One of two pivots between forearm cuff and palm in a child's prosthetic hand. Datum: the cuff ear's inner face, against the arm; y runs outward.
- Cuff ear, y = 0 to 4.2: bore reamed to 6.0 mm. A keyed recess at its mouth is 7.0 mm wide, 5.1 mm high and 1.4 mm deep. The pin goes in from here and must end flush with the ear.
- Palm ear, from y = 4.4: turns on the pin in a bore of about 6.2 mm that bears from 4.7 to 7.8, then opens to 6.6 mm as far as 11.2.
- Retaining cap outside: 5.2 mm bore ending in a ledge at y = 13.3, then a recess 8.6 mm across. The pin must latch behind that ledge by hand.
- Load: 50 N across the pin from the palm ear, swinging through 34° at each grasp.
- 80 a year.

The pin must carry 50 N and also snap into a cap, so I separate the two jobs along its length. It is printed in PLA, solid, lying on a flat, with the layers along the shank.

A rectangular head, 6.8 mm wide and 1.4 mm long, keys it in the cuff. A 5.9 mm collar fills the reamed bore closely. The 5.8 mm shank stays unslit to y = 7.8, so the palm ear bears on solid material. The flat leaves it 4.8 mm high against the cords' pull along the forearm: 50 / (3.1 × 4.8) ≈ 3.4 MPa.

Beyond that, a slit frees two prongs 0.9 mm thick. Each barb catches by 0.3 mm. Over 5.9 mm that strains a prong by 1.5 × 0.9 × 0.3 / 5.9² ≈ 1.2 %, which PLA takes. The barbs have the round of the cap's bore, so their corners pass as soon as their middles do. Their shoulders lie at 13.7 mm, for 0.4 mm of end play. The length is 14.6 mm.

The part in CadQuery (millimetres):

```python
"""Wrist pin."""

import cadquery as cq

PLAY = 0.2  # a side, between printed faces that slide or turn
KEY_PLAY = 0.1  # between faces that only lie on each other
LEAD_IN = 0.4
FAR = 60  # length of a cut that runs out into the air
WRIST_PIN_D = 5.8
PRONG, PRONG_BLEND = 0.9, 1.5  # thickness, and radius at the root; snapping in strains a prong by 1.2 %
BARB_LENGTH, BARB_RAMP = 0.9, 0.6
THROAT_LENGTH = 1.5  # of the prongs' rounded stretch up to the barbs, where the cap's bore lies
BARB = 0.35
WRIST_SHANK = dict(d=WRIST_PIN_D, flat=1.9, head=6.8, seat=1.4)
WRIST_PIN_LENGTH, WRIST_SLIT_DEPTH = 14.6, 6.8
WRIST_COLLAR = 5.9
WRIST_BARB, WRIST_BARB_GAP, WRIST_NECK = 0.3, 0.9, 2.1  # how far the barbs catch; the gap between them; a prong's outer face, from the axis
WRIST_THROAT = WRIST_PIN_D - 2 * WRIST_BARB  # the cap's bore, which the barbs snap through
WRIST_JOURNAL_OVER = 0.1  # the shank's full round ends this far past the bottom of the slit
CUFF_EAR = 4.2


def side_plane(y):
    """Sketches on it read (x, z); it faces -y."""
    return cq.Workplane("XZ", origin=(0, y, 0))


def below(flat):
    """All that lies under the pin's flat."""
    return cq.Workplane("XY", origin=(0, 0, -flat)).rect(FAR, FAR).extrude(-FAR)


def pin_blank(d, flat, head, seat, length):
    """Head and shank, along +y from the head's outer face, with a ramp at the far end. It is printed lying on its flat."""
    r = d / 2
    shank = (
        cq.Workplane("XY")
        .polyline([(0, seat), (r, seat), (r, length - BARB_RAMP), (r - BARB - KEY_PLAY, length), (0, length)])
        .close()
        .revolve(360, (0, 0, 0), (0, 1, 0))
    )
    return (
        side_plane(0)
        .center(0, (r - flat) / 2)
        .rect(head, r + flat)
        .extrude(-seat)
        .edges("|Y")
        .fillet(LEAD_IN)
        .union(shank)
        .cut(below(flat))
    )


def prong_relief(r, journal, shoulder, neck, top):
    """What is taken off a shank to slim the prong on its -x side: the outer flank up to the barb, and all over its upper edge."""
    flank = (
        cq.Workplane("XY")
        .polyline([(-r - 1, journal - 1), (-neck, journal + r - neck), (-neck, shoulder), (-r - 1, shoulder)])
        .close()
        .extrude(r + 1, both=True)
        .edges(cq.selectors.NearestToPointSelector((-neck, journal + r - neck, 0)))
        .fillet(PRONG_BLEND)
    )
    upper = (
        cq.Workplane("YZ")
        .polyline([(journal - 1, r + 1), (journal + r - top, top), (shoulder + 2, top), (shoulder + 2, r + 1)])
        .close()
        .extrude(-r)
        .edges(cq.selectors.NearestToPointSelector((-r / 2, journal + r - top, top)))
        .fillet(2 * PRONG_BLEND)
    )
    return flank.union(upper)


r, flat, seat = WRIST_PIN_D / 2, WRIST_SHANK["flat"], WRIST_SHANK["seat"]
shoulder, bottom = WRIST_PIN_LENGTH - BARB_LENGTH, WRIST_PIN_LENGTH - WRIST_SLIT_DEPTH
waist, inner = shoulder - THROAT_LENGTH, WRIST_NECK - PRONG

collar = (
    cq.Workplane("XY")
    .polyline([
        (0, seat),
        (WRIST_COLLAR / 2, seat),
        (WRIST_COLLAR / 2, CUFF_EAR - KEY_PLAY),
        (r - KEY_PLAY, CUFF_EAR + KEY_PLAY),
        (0, CUFF_EAR + KEY_PLAY),
    ])
    .close()
    .revolve(360, (0, 0, 0), (0, 1, 0))
)
pin = pin_blank(**WRIST_SHANK, length=WRIST_PIN_LENGTH).union(collar).cut(below(flat))

# two prongs, rounded where the cap turns round them; the slit narrows between the barbs
relief = prong_relief(r, bottom + WRIST_JOURNAL_OVER, shoulder, WRIST_NECK, flat)
pin = pin.cut(relief).cut(relief.mirror("YZ"))
throat = (
    cq.Workplane("XY")
    .polyline([(r, waist - 2), (WRIST_NECK + PLAY, waist), (WRIST_NECK + PLAY, shoulder), (r, shoulder)])
    .close()
    .revolve(360, (0, 0, 0), (0, 1, 0))
)
slit_side = [(inner, bottom), (inner, waist - PLAY), (WRIST_BARB_GAP / 2, shoulder), (WRIST_BARB_GAP / 2, FAR)]
slit = (
    cq.Workplane("XY")
    .polyline(slit_side + [(-x, y) for x, y in reversed(slit_side)])
    .close()
    .extrude(WRIST_PIN_D, both=True)
    .faces("<Y")
    .edges("|Z")
    .fillet(inner / 2)
)
pin = pin.cut(throat).cut(slit)

# each barb has the round of the cap's throat, so that its corners pass as soon as its middle does
barb_relief = side_plane(shoulder).circle(WRIST_PIN_D).extrude(-BARB_LENGTH)
for x in (-WRIST_BARB, WRIST_BARB):
    barb_relief = barb_relief.cut(side_plane(shoulder).center(x, 0).circle(WRIST_THROAT / 2).extrude(-BARB_LENGTH))
pin = pin.cut(barb_relief)

result = pin
```
